- Covers the back of a small humanoid's right shoulder drive.
- Datum: shoulder centre; x outward, y rearward, z up.
- Drive: 44 mm square about the y axis, back face at y = 23, with M2 threads at x 0, z ±16.5.
- Front cover: meets this one at y = 0.
- Trunk: the inner end turns with the arm inside a round hole, 66 mm across, about the x axis. The trunk's skin is at about x = −34.
- Plug hood: on the drive's inner side, x −22 to −31.5, y 8 to 23, z ±17.2. One 3.5 mm lead leaves it rearward at x −27.5, z −7.5.
- Arm: its 30 mm wide yoke sweeps round the y axis, from straight down to 120° outward, and keeps 32 mm or more from that axis.
- White; no load beyond a touch. 100 a year.

Two sweeps shape this shell: the shoulder turns in the trunk's hole, and the arm swings round the shoulder.

For the first, the section is a soft-cornered box that gets rounder toward the trunk. Its corners stay about 32 mm from the x axis where they enter the 33 mm radius hole.

For the second, the outer part is cut back to a rounded tab 40 mm high, whose edge stays within 28.3 mm of the arm's axis; the yoke starts at 32. Below, the full height begins only 20 mm inboard, beside the hanging yoke.

The drive's back is 3.5 mm short of the shell's inside. A bar 7.5 mm wide fills that gap and takes both M2 screws, with 2 mm under their sunken heads. The lower head's recess sets the tab's height: 38 mm would leave a lip of only 0.3 mm at the lower edge, too thin to sinter. 40 mm leaves 1.3 mm there, and the edge still keeps over 3 mm from the yoke.

A slot 7 mm high, open at the inner end, passes over the lead, so the cover goes on with it plugged.

The wall is 2 mm. PA12 is sintered and painted.

The model, in build123d:

```python
"""Right shoulder rear cover. It is drawn as the left one, with x outward, and mirrored at the end: in the result, outward is -x."""

import math
from dataclasses import dataclass
from functools import cache
from build123d import *

def across(half):
    return -half, half


@dataclass(frozen=True)
class Module:
    """A joint module. Its output face is z = 0, its body lies below, its bus sockets look along +x; lengths are depths under that face."""
    name: str
    side: float          # square housing
    length: float
    bolts: float         # square of the four housing screws
    screw: float
    plate: float         # thickness of the brackets that it takes
    spigot: float        # housing pilot
    pilot: float         # output pilot
    circle: float        # output bolt circle
    count: int
    out_screw: float
    pin: float           # two drive pins on the bolt circle
    rated: float         # N m
    peak: float
    speed: float         # degrees a second
    ratio: float
    race_bore: float = 0
    race_d: float = 0
    gears: float = 0     # length of the reducer
    ring_pitch: float = 0
    stator_d: float = 0
    tie: float = 0       # length of the four screws that close it
    wire: float = 0      # a phase wire, over its insulation
    pin_reach: float = 2  # how far the drive pins stand in the link

    corner = property(lambda m: (m.side - m.bolts) / 2)
    seat = property(lambda m: m.plate + GAP)
    hub = property(lambda m: m.circle / 2 + 1.5 + m.out_screw)
    pin_angle = property(lambda m: 180 / m.count)
    pin_hole = property(lambda m: m.pin + PIN_ROOM)
    ring_d = property(lambda m: m.race_d + 1)
    ring_end = property(lambda m: RACE_END + m.gears)
    stage = property(lambda m: RACE_END + round(m.gears * 2 / 3))
    split = property(lambda m: m.ring_end + 1)
    floor = property(lambda m: m.ring_end + 2.5)
    room = property(lambda m: m.side - 3)
    rotor_d = property(lambda m: m.side - 4)
    back = property(lambda m: m.length - COVER_DEPTH)
    web = property(lambda m: m.back - 4.5)
    target = property(lambda m: m.web + 1.5)
    pocket = property(lambda m: max(m.room - 3, DRIVER_D + 0.6))
    register = property(lambda m: max(m.room, m.pocket + 1.8))
    lead_x = property(lambda m: max(m.side / 2 + 2, MOTOR_PLUG_END + BEND * m.wire))   # the motor's wires run down the outside of the -x wall
    lead_room = property(lambda m: m.lead_x + m.wire / 2 + 0.15)                       # to the inside of the lead cover
    lead_screws = property(lambda m: [(y, -(m.floor + m.back) / 2 - 1) for y in across(KEEPER_Y)])
    kin = property(lambda m: LEG if m.side == LEG.side else m)      # whose cover, flange and output bearing it takes


LEG = Module("Leg", side=50, length=50, bolts=42, screw=3, plate=4, spigot=44, pilot=12, circle=24, count=6, out_screw=3, pin=3,
             rated=5, peak=18, speed=345, ratio=36, race_bore=30, race_d=41, gears=15, ring_pitch=30, stator_d=40, tie=30, wire=1.3)
ARM = Module("Arm", side=44, length=44, bolts=37, screw=2.5, plate=3, spigot=39, pilot=10, circle=19, count=6, out_screw=3, pin=2,
             rated=2.5, peak=8, speed=460, ratio=30, race_bore=25, race_d=36, gears=11.5, ring_pitch=27, stator_d=34, tie=25, wire=1)
GAP = 1                                   # between a bracket and the link that turns over it
RACE_END = 7.5
COVER_DEPTH = 9
DRIVER_D = 40
DRIVER_HOLES = [(0, 16.5), (0, -16.5)]
SOCKET_Y = 7.5
CABLE_X = 27.5
KEEPER_Y = 14
MOTOR_PLUG_END = 21.5
BEND = 3
PIN_ROOM = 0.03
CLEAR = {2: 2.4, 2.5: 2.9, 3: 3.4, 4: 4.5}
WALL, SEAM = 2, 0.4                       # printed covers
SHOULDER_ROLL_Y = -21
SHOULDER_ROWS = ((-48, 27, 25, 3), (-36, 28, 25.5, 3.6), (-22, 28.5, 27, 5.5), (0, 28.5, 27, 6), (27, 28.5, 27, 6))
CUT, KEEP = Mode.SUBTRACT, Mode.INTERSECT


def at_x(x):
    return Plane.YZ.offset(x)


def at_y(y):
    """Sketch axes x, z; it extrudes forward, toward -y."""
    return Plane.XZ.offset(-y)


def at_z(z):
    return Plane.XY.offset(z)


def block(x, y, z, mode=Mode.ADD):
    """A box between two values on each axis."""
    with Locations(tuple(sum(span) / 2 for span in (x, y, z))):
        Box(*(abs(b - a) for a, b in (x, y, z)), mode=mode)


def rounds(d, axis, span, points=((0, 0),), mode=Mode.ADD):
    """Bosses or holes along an axis; points are (y, z), (x, z) or (x, y)."""
    plane = {"x": at_x(min(span)), "y": at_y(max(span)), "z": at_z(min(span))}[axis]
    with BuildSketch(plane) as circles:
        with Locations(*points):
            Circle(d / 2)
    extrude(circles.sketch, amount=max(span) - min(span), dir=plane.z_dir, mode=mode)


def strip(u, v, radius=0, mode=Mode.ADD):
    """Sketch: a rectangle between two values on each axis."""
    with Locations((sum(u) / 2, sum(v) / 2)):
        if radius:
            RectangleRounded(abs(u[1] - u[0]), abs(v[1] - v[0]), radius, mode=mode)
        else:
            Rectangle(abs(u[1] - u[0]), abs(v[1] - v[0]), mode=mode)


def outline(corners, radius=0, mode=Mode.ADD):
    """Sketch: a polygon with rounded corners."""
    area = sum(a[0] * b[1] - b[0] * a[1] for a, b in zip(corners, corners[1:] + corners[:1]))
    with BuildSketch() as shape:
        Polygon(*(corners if area > 0 else corners[::-1]), align=None)
        if radius:
            fillet(shape.vertices(), radius)
    add(shape.sketch, mode=mode)


def oval(a, b, n):
    """A section between ellipse and rectangle."""
    ways = [(math.cos(t), math.sin(t)) for t in (math.radians(50 + 10 * k) for k in range(36))]
    with BuildSketch() as section:
        with BuildLine():
            reach = [(abs(c) ** n + abs(s) ** n) ** (-1 / n) for c, s in ways]
            add(Edge.make_spline([Vector(a * r * c, b * r * s) for r, (c, s) in zip(reach, ways)], periodic=True, parameters=list(range(37))))
        make_face()
    return section.sketch.face()


def even(rows, count=22):
    """Rows at even steps, on curves through the given ones that never overshoot them."""
    steps = [math.hypot(b[0] - a[0], max(abs(b[1] - a[1]), abs(b[2] - a[2]))) for a, b in zip(rows, rows[1:])]
    rates = [[(v - u) / h for u, v in zip(a, b)] for a, b, h in zip(rows, rows[1:], steps)]
    slopes = [rates[0], *([2 * p * q / (p + q) if p * q > 0 else 0 for p, q in zip(a, b)] for a, b in zip(rates, rates[1:])), rates[-1]]
    out = []
    for i in range(count):
        s, k = i * sum(steps) / (count - 1), 0
        while k < len(steps) - 1 and s > steps[k]:
            s, k = s - steps[k], k + 1
        t, h = s / steps[k], steps[k]
        out.append([(1 + 2 * t) * (1 - t) ** 2 * a + t * (1 - t) ** 2 * h * p + t * t * (3 - 2 * t) * b + t * t * (t - 1) * h * q
                    for a, b, p, q in zip(rows[k], rows[k + 1], slopes[k], slopes[k + 1])])
    return out


@cache
def skin(rows, wall=0, axis="z"):
    """A smooth body through the rows; with a wall, the room inside it, which runs out past both ends."""
    rows, sections = even(rows), []
    for k, (h, a, b, n) in enumerate(rows):
        before, after = rows[max(k - 1, 0)], rows[min(k + 1, len(rows) - 1)]
        a, b = (half - min(wall * math.hypot(1, (after[i] - before[i]) / (after[0] - before[0])), 0.7 * half) for i, half in ((1, a), (2, b)))
        h += 0.02 * wall * ((k == len(rows) - 1) - (k == 0))
        sections.append({"x": at_x(h), "y": at_y(-h), "z": at_z(h)}[axis] * oval(a, b, n))
    with BuildPart() as body:
        loft(sections)
    return body.part


ALL = (-300, 300)


def slab(body, x=ALL, y=ALL, z=ALL):
    """What lies of a body between those values."""
    with BuildPart() as piece:
        add(body)
        block(x, y, z, KEEP)
    return piece.part


MODULE_BACK = [(0, z) for _, z in DRIVER_HOLES]   # the two tapped holes in a module's end cover


@cache
def shoulder_shell():
    with BuildPart() as shell:
        add(skin(SHOULDER_ROWS, 0, "x"))
        add(skin(SHOULDER_ROWS, WALL, "x"), mode=CUT)
        with BuildSketch(at_y(50)):
            strip((-80, 25), across(27.5), 22)
        extrude(amount=100, mode=KEEP)
        with BuildSketch(at_y(50)):                                  # the yoke swings through here
            outline([(-20, -40), (40, -40), (40, 40), (4, 40), (4, 0), (-20, 0)])
            strip((-40, 25), across(20), 16, CUT)                    # the tab: leaves a 1.3 mm lip below the lower screw's head
        extrude(amount=100, mode=CUT)
    return shell.part


@cache
def make_shoulder_rear():
    seat = SHOULDER_ROLL_Y + ARM.length
    with BuildPart() as cover:
        add(slab(shoulder_shell(), y=(SEAM / 2, 100)))
        block((-4, 3.5), (seat, seat + 3.8), across(20))
        rounds(CLEAR[2], "y", (seat, 40), MODULE_BACK, CUT)
        rounds(4.4, "y", (seat + 2, 40), MODULE_BACK, CUT)
        block((-60, 3 - CABLE_X), (12, 40), (-SOCKET_Y - 3.5, 3.5 - SOCKET_Y), CUT)   # cable way
    return cover.part


part = make_shoulder_rear()

with BuildPart() as piece:
    mirror(part, about=Plane.YZ)

result = piece.part
```
